- Carries the removable lid of an equipment bay at each end of a driverless carrier.
- The bay is 400 mm long and 2,176 mm wide inside, with its two outer corners cut off by 92 x 92 mm.
- The lid is 6 mm thick and ends flush with the deck. It rests on 2 mm spacers, with a soft gasket beside them, so the supporting face lies 8 mm below the deck's face.
- The lid's ten countersunk M6 x 16 screws come down 19 mm in from both long sides of the bay, at 0, ±465 and ±930 mm from the middle of its width.
- Units of up to 310 x 780 mm are lowered into the bay.
- A person may step on the lid. Splashing water must stay out.
- 40 a year.

Water has to be stopped all round, so the gasket needs an unbroken seat. I make the ledge one closed frame that follows the bay's outline, cut corners included, rather than separate strips with joints to seal.

Its inner edge lies 35 mm from the bay's walls. That leaves an opening 330 mm long, which passes the 310 mm units with 10 mm on each side. The screws, 19 mm from the wall, have 13 mm of plate between their threads and the opening.

S355 plate 10 mm thick gives the M6 screws 8 mm of engaged thread, so no nuts are needed underneath. It is laser-cut and welded to the walls and the deck's edge. The seam runs along the underside, where no bead can lift the lid, and is unbroken, because water that gets past the lid's edge reaches this joint outside the gasket. The ten threads are drilled and tapped after that, because welding would pull a narrow frame like this out of place. They open into the bay, so the screws go in with sealing compound.

A frame exactly as large as the bay would have no gap to lower it in between the welded walls. I keep its outer edge 1 mm clear of them all round, which makes the frame 34 mm wide; the weld closes that gap.

The part in build123d (millimetres):

```python
"""Ledge. x is measured from the carrier's middle, so the bay runs from x = 1790 to 2190; y = 0 is the middle of its width, and z = 0 the ledge's underside."""

import math
from build123d import *

LENGTH, WIDTH, CORNER = 4400, 2200, 100
BAY_X = 1790
SIDE_T = 12
END_T = 10
FLOOR_T = 10
INSIDE_Y = WIDTH / 2 - SIDE_T
INSIDE_X = LENGTH / 2 - END_T
LEDGE_W = 35  # from the bay's walls to the opening
LEDGE_GAP = 1  # to the walls, to lower the frame in; the weld closes it
LID_SCREWS = [(x, y) for x in (BAY_X + 19, INSIDE_X - 19) for y in (-930, -465, 0, 465, 930)]
DOWN = (Align.CENTER, Align.CENTER, Align.MAX)


def level(z, up=True):
    """A plane at height z that looks up, or down with y reversed."""
    return Plane((0, 0, z), (1, 0, 0), (0, 0, 1 if up else -1))


def holes(plane, points, diameter, depth, mouth=0):
    """Holes from a face inward; mouth is the diameter of a 90 degree countersink or lead-in."""
    with Locations(plane), Locations(*points):
        Cylinder(diameter / 2, depth, align=DOWN, mode=Mode.SUBTRACT)
        if mouth:
            Cone(diameter / 2, mouth / 2, (mouth - diameter) / 2, align=DOWN, mode=Mode.SUBTRACT)


def bay_outline(inset):
    """An end bay in plan, inset from its walls."""
    x0, x1, y = BAY_X + inset, INSIDE_X - inset, INSIDE_Y - inset
    across = (LENGTH + WIDTH) / 2 - CORNER - (END_T + inset) * math.sqrt(2)
    return Face(Wire.make_polygon([(x0, -y), (across - y, -y), (x1, x1 - across), (x1, across - x1), (across - y, y), (x0, y)]))


with BuildPart() as ledge:
    extrude(bay_outline(LEDGE_GAP), FLOOR_T)
    extrude(bay_outline(LEDGE_W), FLOOR_T, mode=Mode.SUBTRACT)
    holes(level(FLOOR_T), LID_SCREWS, 6, FLOOR_T)

result = ledge.part
```
